A loaded bottle tray is lowered by hand onto a flat table, and along the table's right edge it needs two small side stops. The table is 6 mm thick. For each stop it has a hole for an M5 screw, 8 mm in from that edge, with the screw's head sunk in the top. The tray's floor is also 6 mm thick and ends 0.3 mm inside the table's edge.

Each stop must stand flush with the table's edge and rise clear above the floor, so that the tray is guided before it lands. Allow for a shove of 50 N at the floor's top. Product gets spilled here, and 80 stops are needed a year.

The screw comes down through the table, so the stop can hang from the underside and turn up past the edge. That is an angle, and stock 20 x 20 x 3 mm aluminium angle does it with a saw cut and one drilled hole.

One leg lies under the table. Its 5.5 mm hole is 11 mm from the outer face, which is 8 mm from the inner face, so the upright leg touches the table's edge when the screw is in. That leg ends 17 mm above the table's underside, 5 mm higher than the top of the tray's floor.

A length of 20 mm is enough. A 50 N shove at 12 mm gives 600 N mm on a section of 20 x 3² / 6 = 30 mm³, or 20 MPa. The lying leg is weaker at its screw hole: 50 N at 13.5 mm from the middle of that leg gives 675 N mm on 14.5 x 3² / 6 = 21.75 mm³, or 31 MPa. Both are far below what 6063-T6 yields at. The upright leg as drawn also has one 5.5 mm hole. Nothing is screwed there, so leave it out when the stops are made.

The model, in OpenSCAD:

```openscad
// Table angle, along x. The table's edge lies at y = -3 and its underside at z = 3.

$fn = 96;

M5_CLEAR = 5.5;
ANGLE = 20;
ANGLE_T = 3;
ANGLE_HOLE_UP = 13;
ANGLE_HOLE_OUT = 11;
ANGLE_SECTION = [[0, 0], [0, ANGLE], [-ANGLE_T, ANGLE], [-ANGLE_T, ANGLE_T], [-ANGLE, ANGLE_T], [-ANGLE, 0]];
length = ANGLE;
holes_x = [0];
eps = 0.01;

module hole() {
    translate([0, 0, -eps])
        cylinder(h = ANGLE_T + 2 * eps, d = M5_CLEAR);
}

module angle() {
    difference() {
        rotate([90, 0, 90])
            linear_extrude(height = length, center = true)
                polygon(ANGLE_SECTION);
        for (x = holes_x) {
            translate([x, -ANGLE_HOLE_OUT, 0])
                hole();
            translate([x, 0, ANGLE_HOLE_UP])
                rotate([90, 0, 0])
                    hole();
        }
    }
}

angle();
```
